A track chain turns round a plain idler at the far end of each track unit. We want the wheel's disc and rim; hub and bearings exist.

The hub has a 79.7 mm spigot, a 124 mm flange on one side and six M10 screws on a 102 mm circle. The disc is 20 mm thick where it is clamped, and centred on the chain.

The chain has a pitch of 90 and runs as on a ten-sided wheel, with its pins at a radius of 145.6. Its link plates are 34 high and 12 thick, in two rows with a 26 mm gap, in which 24 mm bushings sit on the pins. Wide shoes on the links must not rock sideways, and the chain must not climb off.

Pull on the wheel is up to 12 kN. It runs in sand and sea water. Eight a year.

I let the link plates run on two treads, one under each row. Their outer edges are 50 mm apart, so a shoe that is loaded on one side can't tip easily.

A link lies as a chord: its middle is at 145.6 × cos 18° = 138.5, and its inner edge 17 lower, at 121.5. The treads get a radius of 121.4. Between them a rib, 24 mm wide, stands in the 26 mm gap and keeps the chain on. With the links down on the treads, the bushings reach in to a radius of 133.53. A rib of 133.5 would end only 0.03 mm short of them: a little wear or turning error would put the bushings on the rib, and the shoes could rock. So the rib has a radius of 132. That clears the bushings by 1.5 mm, of which 0.6 mm is left when the treads have lost 1 mm, and still stands 10.6 mm above the treads.

The wheel is turned from 6061-T6, as steel would weigh almost three times as much at the flipper's far end. Hard anodising slows the wear of the treads, but quartz sand is harder and cuts through the thin layer in time. The treads must be measured at each service, and the wheel changed once they have lost 1 mm of radius.

The rim is about 11 mm thick and overhangs the 20 mm web by 15 mm on each side. Six windows of 42 mm lighten the web between flange and rim, and let silt fall through.

CAD program (CadQuery, mm):

```python
"""Nose wheel. The links run on its two treads, so that a shoe can't rock; the rib between them guides the chain.
z = 0 is the disc's face on the hub's flange; the chain's middle is at z = 10."""

import math
import cadquery as cq

CLEAR = {3: 3.4, 4: 4.5, 5: 5.5, 6: 6.6, 8: 9, 10: 11, 12: 13.5}
LINK = 90
SPROCKET_Z = 10
PITCH_R = LINK / 2 / math.sin(math.pi / SPROCKET_Z)
LINK_H = 34
LINK_GAP = 26
LINK_T = 12
BUSHING = 24
DISC_T = 20
DISC_BORE = 80
DISC_PCD = 102
NOSE_WINDOWS = (42, 172)
NOSE_RIB, NOSE_RIM = LINK_GAP - 2, 220  # the rib between the links, and the bore under the treads
RIB_ROOM = 1.5  # between rib and bushings, which come down as the treads wear

rib, tread = (2 * round(r - 0.1, 1) for r in (PITCH_R - BUSHING / 2 - RIB_ROOM, PITCH_R * math.cos(math.pi / SPROCKET_Z) - LINK_H / 2))
edge = LINK_GAP / 2 + LINK_T
window, window_pcd = NOSE_WINDOWS

guide = (
    cq.Workplane("XY", origin=(0, 0, DISC_T / 2 - NOSE_RIB / 2))
    .circle(rib / 2)
    .extrude(NOSE_RIB)
    .edges("%CIRCLE")
    .chamfer(3)
)
wheel = (
    cq.Workplane("XY", origin=(0, 0, DISC_T / 2 - edge))
    .circle(tread / 2)
    .extrude(2 * edge)
    .edges("%CIRCLE")
    .chamfer(1)
    .union(guide)
)

# the bore under the treads, from both sides down to the disc
wheel = (
    wheel.faces(">Z").workplane().hole(NOSE_RIM, edge - DISC_T / 2)
    .faces("<Z").workplane().hole(NOSE_RIM, edge - DISC_T / 2)
    .faces("<Z or >Z").edges(cq.selectors.RadiusNthSelector(0)).chamfer(0.5)
)

# the disc's holes
wheel = (
    wheel.faces(">Z").workplane().hole(DISC_BORE)
    .faces(">Z").workplane().polarArray(DISC_PCD / 2, 30, 360, 6).hole(CLEAR[10])
    .faces(">Z").workplane().polarArray(window_pcd / 2, 0, 360, 6).hole(window)
)

result = wheel
```
